The front of a measuring machine's moving carriage and ram tower needs a light housing that keeps hands and dust out. Datum: carriage centre, y to the rear, z = 0 at the beam's underside. Inside are the ram's guide, to x = ±54 and y = -184, from z = -35; its studs at z = 20 and 265, which reach x = ±67 at the sides and y = -197 in the middle of the front; the carriage's front plate with its screws, to x = ±77 and y = -94, from z = -35; carriage wings with their studs to x = ±132, y = -97, z = 9 to 112; and tower parts up to z = 795. The beam passes behind y = -60 below z = 75. A rear cover meets it at y = 15. Four clips with M4 threads stand at z = 202, y = -48, x = ±86.5, and at z = 787, y = -135, x = ±82; their faces lean 3° inward towards the front. The ram leaves through the bottom. Stay within x = ±165, y = -230 and z = 850. It accelerates at 1 m/s². Yearly need 300; press tools would not pay.

A housing 854 mm tall with curved faces, 300 times a year, suits thermoforming: one simple mould, and ABS that is light and takes knocks. An injection mould of this size would not pay.

The shell is drawn towards the front. All sides have 3° of draft, which matches the clips and lets the part leave the mould. The draw is deep, 224 mm, so a thicker sheet is needed to end near 3 mm; thinning at the front corners must be checked on first parts. To limit it, the upright corners have 12 mm radii, and the edges of the top and the cheeks 9 mm. The front turns into the sloping chin, from about z = -4 down, with a 9 mm radius too; a sharp edge there would thin the sheet and give a knock a place to start a crack.

The tower is 164 mm wide at the front. Lower cheeks round the carriage wings widen it to 298 mm at the seam. After forming, a router trims the rear edge at y = 14, opens the bottom for the ram, and cuts the recess for the beam from y = -65 back.

Four 5.5 mm holes take M4 screws with 1.5 mm of play for forming tolerance.

CAD program (build123d, mm):

```python
"""Z cover."""

import math
from collections import namedtuple
from functools import cache
from build123d import *

UP = (0, 0, 1)
LEFT = (-1, 0, 0)
RIGHT = (1, 0, 0)
SIDES = (-1, 1)
CUT = Mode.SUBTRACT
MEASURING = (505, 705, 405)
PARKED = (107, 338, 0)
OVERTRAVEL = (8, 22.5, 5)  # room to stop in, beyond each end of the measuring range
X_RANGE, Y_RANGE, Z_RANGE = ((-parked, length + 2 * over - parked) for length, over, parked in zip(MEASURING, OVERTRAVEL, PARKED))
TABLE_Z = 725
BUFFER_L = 20
COLUMN_TOP = 640
SHELL_T, SHELL_DRAFT, SHELL_R = 3, 3, 12
BEAM_Y = -30
BEAM_H = 75
HOOD_TOP = 175
SLIT_Z = BEAM_H + 3
RAM_X = -120
BOX_Z = (-35, 295)
SHELF_Z = 187
ROOF_T = 10
CAP_T = 12
ROOF_Z = BOX_Z[1] + 2 * BUFFER_L + CAP_T + Z_RANGE[1]
TOWER_HALF, TOWER_FRONT, TOWER_CREST, TOWER_SEAM, TOWER_BACK, TOWER_Z = 82, -192, -210, 14, 165, (-34, 820)
TOWER_TAPER, CHIN_H, CHEEK_HALF, CHEEK_Y, CHEEK_Z, NOTCH_Y = 7, 27, 142, -120, (5, 166), -65
CLIP_HOLE = 15
TABLE = Pos(0, 0, TABLE_Z)
BEAM = TABLE * Pos(0, BEAM_Y, COLUMN_TOP)
CAR = BEAM * Pos(RAM_X, 0, 0)


def spot(point, out=UP, along=None):
    """A place whose z points along out, and whose x along the other direction."""
    return Location(Plane(point, x_dir=along, z_dir=out))


def across_x(x):
    """Sketch in (y, z), extruding toward +x."""
    return Plane.YZ.offset(x)


def both(half):
    return -half, half


def mirrored(right):
    """A whole outline from its right half."""
    return [*right, *((-x, *rest) for x, *rest in reversed(right))]


def outline(plane, corners):
    """A polygon; a corner's third number is its radius."""
    with BuildSketch(plane) as sketch:
        Polygon(*[c[:2] for c in corners], align=None)
        for u, v, r in (c for c in corners if len(c) > 2 and c[2]):
            fillet(sketch.vertices().sort_by_distance((u, v, 0))[0], r)
    return sketch.sketch


def block(xs, ys, zs, mode=Mode.ADD):
    with Locations((min(xs), min(ys), min(zs))):
        Box(*(abs(b - a) for a, b in (xs, ys, zs)), align=Align.MIN, mode=mode)


def rods(places, d, z0, z1, mode=Mode.ADD):
    with Locations(*[p * Pos(0, 0, (z0 + z1) / 2) for p in places]):
        Cylinder(d / 2, abs(z1 - z0), mode=mode)


Bolts = namedtuple("Bolts", "kind d length grip seats")


def local(places, datum):
    return [datum.inverse() * p for p in places]


def slope(degrees):
    return math.tan(math.radians(degrees))


SEAM_HALF = TOWER_HALF + (TOWER_SEAM - TOWER_FRONT) * slope(SHELL_DRAFT)


def clip_place(side, y, z):
    """A clip's heel against the inside of the Z cover, x pointing inward."""
    lean = SHELL_DRAFT if y < TOWER_SEAM else -TOWER_TAPER
    inward = Vector(-side, slope(lean), 0).normalized()
    return CAR * spot(Vector(side * (SEAM_HALF + (y - TOWER_SEAM) * slope(lean)), y, z) + inward * SHELL_T, UP, inward)


def shell_bolts(clips):
    return Bolts("Button screw", 4, 8, SHELL_T, [c * spot((-SHELL_T, 0, CLIP_HOLE), LEFT) for c in clips])


SHELF_CLIPS = [clip_place(s, y, SHELF_Z) for y in (-48, 40) for s in SIDES]
ROOF_CLIPS = [clip_place(s, y, ROOF_Z + ROOF_T) for y in (-135, 40) for s in SIDES]
FRONT_CLIPS = SHELF_CLIPS[:2] + ROOF_CLIPS[:2]


def drafted(plan, side, inset, rounds):
    """A drawn shape from its plan and side views, inset from the outside; rounds picks the faces whose rims are rounded."""
    with BuildPart() as body:
        extrude(Pos(0, 0, -TOWER_Z[1]) * plan, amount=3 * TOWER_Z[1], dir=UP)
        view = outline(across_x(-2 * CHEEK_HALF), side).face()
        extrude(Face(view.outer_wire().offset_2d(-inset, kind=Kind.INTERSECTION)) if inset else view, amount=4 * CHEEK_HALF, dir=RIGHT, mode=Mode.INTERSECT)
        rims = [e for f in body.faces() if rounds(f.normal_at().Z) and abs(f.normal_at().Y) > 0.01 for e in f.edges() if e.length < 100 or abs(e.tangent_at(0.5).Y) > 0.5 or abs(e.center().Y - TOWER_SEAM) > 100]
        fillet(rims, SHELL_R - 3 - inset)
    return body.part


@cache
def tower_front_body(inset):
    """The front shell as a solid, carried on past the seam and its lower edge."""
    lean, back, low = slope(SHELL_DRAFT), TOWER_SEAM + 60, TOWER_Z[0] - 20
    half, front = TOWER_HALF, TOWER_FRONT
    with BuildSketch() as plan:
        with BuildLine():
            Polyline((half, front), (half + (back - front) * lean, back), (-half - (back - front) * lean, back), (-half, front))
            ThreePointArc((-half, front), (0, TOWER_CREST), (half, front))
        make_face()
        fillet(plan.vertices().sort_by(Axis.Y)[:2], SHELL_R)
        if inset:
            offset(amount=-inset, kind=Kind.INTERSECTION)
    chin, ahead = (TOWER_CREST - TOWER_FRONT) / CHIN_H, TOWER_CREST - 10
    roof = [(y, TOWER_Z[1] + (y - TOWER_SEAM) * lean) for y in (back + 10, ahead)]
    tower = drafted(plan.sketch, [(back + 10, low), *roof, (ahead, TOWER_Z[0] + (ahead - TOWER_FRONT) / chin), (TOWER_FRONT - 20 * chin, low)], inset, lambda up: up > 0.9)
    half, front, back = CHEEK_HALF - inset, CHEEK_Y + inset, back - inset
    plan = outline(Plane.XY, mirrored([(half, front, SHELL_R - inset), (half + (back - front) * lean, back)]))
    side = [(y, z + s * (y - CHEEK_Y) * lean) for s, z in zip(SIDES, CHEEK_Z) for y in (CHEEK_Y - 10, back + 10)[::-s]]
    whole = (tower + drafted(plan, side, inset, lambda up: abs(up) > 0.9)).solid()
    brow = whole.edges().sort_by_distance((0, TOWER_CREST, TOWER_Z[0] + CHIN_H))[:1]  # where the front turns into the chin
    whole = whole.fillet(SHELL_R - 3 - inset, brow)
    roots = [e for e in whole.edges() if all(TOWER_HALF - 5 < abs(v.X) < TOWER_HALF + 20 and low + 20 < v.Z < HOOD_TOP + 10 and v.Y > CHEEK_Y - 1 for v in e.vertices()) and e.center().Y < back - 1]
    return whole.fillet(SHELL_R / 3 + inset, roots)


with BuildPart() as cover:
    add(tower_front_body(0))
    add(tower_front_body(SHELL_T), mode=CUT)
    block(both(2 * CHEEK_HALF), (TOWER_CREST - 1, TOWER_SEAM), (TOWER_Z[0], TOWER_Z[1] + 1), Mode.INTERSECT)
    block(both(2 * CHEEK_HALF), (NOTCH_Y, TOWER_BACK), (-TOWER_Z[1], SLIT_Z), CUT)  # room for the beam
    rods(local(shell_bolts(FRONT_CLIPS).seats, CAR), 5.5, 1, -SHELL_T - 1, CUT)

result = cover.part
```
